- Second latch on each side of a plug-in tap-off box. It has to open and shut with a hand-worked latch 182 mm further forward on the same shaft.
- Datum: shaft axis; x outward, z away from the trunking, mm.
- Shaft: 6 across, with a flat 1.7 from the axis on its +x side; turns 20°.
- Trunking: side face at x −9.5. Its lower edge is rolled inward with an outside radius of 2 and is lowest at z −21.5. The lip behind it rises inward at 35°, on a line that would meet the side face at z −23.3. The box may pull with 65 N and must not free itself.
- Floor of the box: z −7 to −5.5, with a slot 2.6 wide.
- On the floor lies a 2 mm rubber seal. Its opening, 8.6 x 1.1 when relaxed, spans x −6.05 to 2.55 and should be stretched by 0.45 all round.
- Indoors, dust and splashes. Two a box, 20,000 a year.

Nobody touches this hook, so it needs no handle or lever and stays a flat blank of 2 mm S355, stamped and zinc-plated. The shaft drives it through a D-shaped hole with only 0.04 mm of play, so it follows the front latch closely.

Its barb goes 4.2 mm in from the side face, past the rolled edge and 1 mm under the lip, with 0.8 mm of clearance and the lip's own slope of 35°. A pull on the box therefore presses the hook shut; on a level barb it would turn it open. Bending at the barb's root is 65 N x 5.7 mm / 18.3 mm³ = 20 MPa.

Where it passes the rubber, the hook is a straight neck of 9.5 x 2 mm. That stretches the seal's opening by 0.45 mm on every side. The neck lies close under the shaft, so it moves little when the hook swings.

Below the barb a tail tapers to 3.5 mm and ends 54 mm under the axis.

CAD program (CadQuery, mm):

```python
"""Rear hook."""

import math
import cadquery as cq

HOUSING_W = 167
HOUSING_T = 1
BAND_H = 13
SEAM_SLOPE = 35
BOX_T = 1.5
FOOT_H = 1.5
SHAFT_X = 93
SHAFT_Z = 7
SHAFT_D = 6
SHAFT_FLAT = 1.7
KEY_PLAY = 0.04
HOOK_T = 2
HOOK_HUB = 5
HOOK_REACH, HOOK_SHANK = 4.2, -8
HOOK_BARB = 3  # it lies 0.8 under the sloping lip, whose push passes below the shaft's axis and so turns the hook shut
HOOK_SEAL_T = 2
HOOK_NECK, HOOK_NECK_Z = (-6.5, 3), (BOX_T - SHAFT_Z, BOX_T + HOOK_SEAL_T - SHAFT_Z)  # where it passes the seal
HOOK_SEAT = -SHAFT_Z - FOOT_H - BAND_H - 2 * HOUSING_T * (math.tan(math.radians(45 + SEAM_SLOPE / 2)) - 1)
HOOK_TIP = HOUSING_W / 2 - HOOK_REACH - SHAFT_X
REAR_HOOK = ((HOOK_TIP, -24.5), (-5.5, -33.5), (1.5, -54))
HOOK_FLANGE_TOP = -10


def lean(height, draft):
    return height * math.tan(math.radians(draft))


def plate(points, thickness):
    """A flat plate, centred on the XZ plane; a third number rounds that corner."""
    body = cq.Workplane("XZ").polyline([p[:2] for p in points]).close().extrude(thickness / 2, both=True)
    for p in points:
        if len(p) == 3:
            body = body.edges(cq.selectors.NearestToPointSelector((p[0], 0, p[1]))).fillet(p[2])
    return body


def keyed_hole():
    # The flat lies on the +x side, as on the shaft.
    radius = SHAFT_D / 2 + KEY_PLAY
    flat = SHAFT_FLAT + KEY_PLAY
    half = math.sqrt(radius**2 - flat**2)
    return (
        cq.Workplane("XZ")
        .moveTo(flat, -half)
        .lineTo(flat, half)
        .threePointArc((-radius, 0), (flat, -half))
        .close()
        .extrude(HOOK_T, both=True)
    )


HOOK_THROAT = [(-HOOK_HUB, HOOK_HUB / 2), *[(HOOK_NECK[0], z) for z in HOOK_NECK_Z[::-1]], (HOOK_SHANK, -SHAFT_Z), (HOOK_SHANK, HOOK_SEAT, 1),
               (HOOK_TIP + HOOK_BARB, HOOK_SEAT, 1), (HOOK_TIP, HOOK_SEAT + lean(HOOK_BARB, SEAM_SLOPE))]
HOOK_NAPE = [(HOOK_NECK[1], HOOK_FLANGE_TOP + HOOK_T), (HOOK_NECK[1], HOOK_NECK_Z[1]), (HOOK_HUB, HOOK_NECK_Z[1] + HOOK_HUB - HOOK_NECK[1])]

hub = HOOK_HUB
blank = [*HOOK_THROAT, *REAR_HOOK, (hub, REAR_HOOK[-1][1], 1), (hub, HOOK_FLANGE_TOP), *HOOK_NAPE, (hub, hub + 3, 4), (-hub, hub + 3, 4)]
hook = plate(blank, HOOK_T).cut(keyed_hole())

result = hook
```
